Each antenna of a desk robot turns by hand about a pin in the side of the head, and must stay where it is set. Counted inward from the antenna's outer face, the pin passes its eyelet (1.2 mm thick, 10.4 mm outside, 4.3 mm bore), then a foam washer of 4 × 7 mm that must be held at 1.4 mm and pushes back with 3.6 N, and ends in a blind 4.2 mm hole, 4 mm deep, with a 2.4 mm opening in its floor toward the inside of the head. It shows on the outside as a blue button, indoors, and 200 are needed a year.

The antenna's friction depends on the foam's thickness, so the pin itself has to set it. Its shank is 1.2 + 1.4 + 4 = 6.6 mm long and bottoms in the hole. Whoever fits it can press as hard as they like, and the foam still ends at 1.4 mm.

The shank is 4 mm across, which leaves 0.1 mm all round for glue. Once home, the tip's flat of 4 − 2 × 0.4 = 3.2 mm shuts the 2.4 mm opening in the floor, so the glue goes in first: five-minute epoxy, smeared thinly round the inner 2 mm of the hole before the washer is laid on. The pin pushes it inward, away from the foam, and the surplus leaves by the opening. Thin superglue would creep into the foam and could lock the antenna. The pin is pressed home at once and held until the glue sets, as the foam pushes it back. The joint carries 3.6 N over π × 4 × 2 = 25 mm², or 0.14 MPa.

A cap of 10 mm covers nearly the whole eyelet and spreads the foam's push over it. It is 1.8 mm thick, with a 0.4 mm chamfer on its visible edge; the shank's tip has the same as a lead-in.

I print it solid in blue PLA, standing on its cap, so that the shank comes out round.

CAD program (OpenSCAD, mm):

```openscad
// Ear pin. z = 0 is under the cap.

$fn = 96;

lead = 0.4;  // lead-in chamfer
small_washer = [4, 7, 2];
squeeze = 0.32;
small_gap = round(small_washer[2] * (1 - squeeze) * 10) / 10;
eyelet_t = 1.2;
ear_pin_d = 4;
ear_cap_d = 10;
ear_cap_t = 1.8;
ear_pin_grip = 4;
ear_pin_l = eyelet_t + small_gap + ear_pin_grip;

module pin() {
    rotate_extrude()
        polygon([
            [0, -ear_pin_l],
            [ear_pin_d / 2 - lead, -ear_pin_l],
            [ear_pin_d / 2, -ear_pin_l + lead],
            [ear_pin_d / 2, 0],
            [ear_cap_d / 2, 0],
            [ear_cap_d / 2, ear_cap_t - lead],
            [ear_cap_d / 2 - lead, ear_cap_t],
            [0, ear_cap_t]
        ]);
}

pin();
```
